A finger-bend sensor draws a thin wire out of a tube as the joint closes. This part holds the wire's far end, on the fingertip side of the joint.

Requirements, measured from the face toward the joint (the rear face):
- The wire carries a round steel end, 1.5 mm in diameter, lying from 2.5 to 7 mm deep. Its last 1.3 mm is a nose 0.9 mm in diameter.
- That end has a groove 0.85 mm wide and 1.0 mm in diameter at its bottom, centred 4.5 mm deep.
- Its axis is 2.5 mm above the base and square to the rear face.
- The base sits on a thin self-adhesive pad, 11 × 10 mm with a 3 mm radius on all four corners, on tape as narrow as 13 mm.
- Room: 13 mm wide, 14 mm long, 7 mm high.
- The wire pulls with under 0.1 N; fingers peel the part off the glove.
- The fingertip end meets cloth and pockets, and mustn't catch.
- A worn wire is replaced on site. 500 pieces a year.

The groove invites a positive lock, so the wire needn't rely on friction against plastic. An M1.6 thread enters from one flank, 4.5 mm from the rear face and 2.5 mm up. The dog point of a set screw stands in the groove there, and one screw frees the wire.

The block is milled from ABS, 11 × 10 × 5 mm. Its blind seat is 1.55 mm in diameter and 7 mm deep, so the steel end finds its depth by touching the bottom. A 0.3 mm lead-in helps it enter.

The two fingertip corners have a 3 mm radius so that they slide past cloth.

Four 1.2 mm holes take thread against peeling. The rear pair is 8 mm apart. The front pair is 7 mm apart, which leaves about 1.3 mm of plastic to the rounded corner; at 8 mm it would be about 0.8 mm. The screw passes between the two rows with at least 1.1 mm of wall.

The part in CadQuery (millimetres):

```python
"""Anchor. The origin is the middle of the base; y points to the fingertip, z away from the glove, and the rear face is y = -5."""

import cadquery as cq

BLOCK_WIDE = 11
BLOCK_HIGH = 5
ANCHOR_LONG, ANCHOR_CORNER = 10, 3
BORE_HIGH = BLOCK_HIGH / 2
EDGE, LEAD_IN = 0.2, 0.3
SEW_D = 1.2
ANCHOR_HOLES = [(-4, -3), (-3.5, 2.5), (3.5, 2.5), (4, -3)]
ANCHOR_SCREW = -0.5
SET_D = 1.6
END_HOLE = 1.55
END_TO = 7
GROOVE_D = 1

anchor = (
    cq.Workplane("XY")
    .rect(BLOCK_WIDE, ANCHOR_LONG)
    .extrude(BLOCK_HIGH)
    .edges("|Z and >Y")
    .fillet(ANCHOR_CORNER)
    .faces(">Z")
    .edges()
    .chamfer(EDGE)
)
anchor = (
    anchor.faces(">Z")
    .workplane(origin=(0, 0, BLOCK_HIGH))
    .pushPoints(ANCHOR_HOLES)
    .cskHole(SEW_D, SEW_D + 2 * EDGE, 90)
)
anchor = (
    anchor.faces("<Y")
    .workplane(origin=(0, -ANCHOR_LONG / 2, BORE_HIGH))
    .cskHole(END_HOLE, END_HOLE + 2 * LEAD_IN, 90, END_TO)
)
anchor = (
    anchor.faces(">X")
    .workplane(origin=(BLOCK_WIDE / 2, ANCHOR_SCREW, BORE_HIGH))
    .hole(SET_D, (BLOCK_WIDE - GROOVE_D / 2) / 2)
)

result = anchor
```
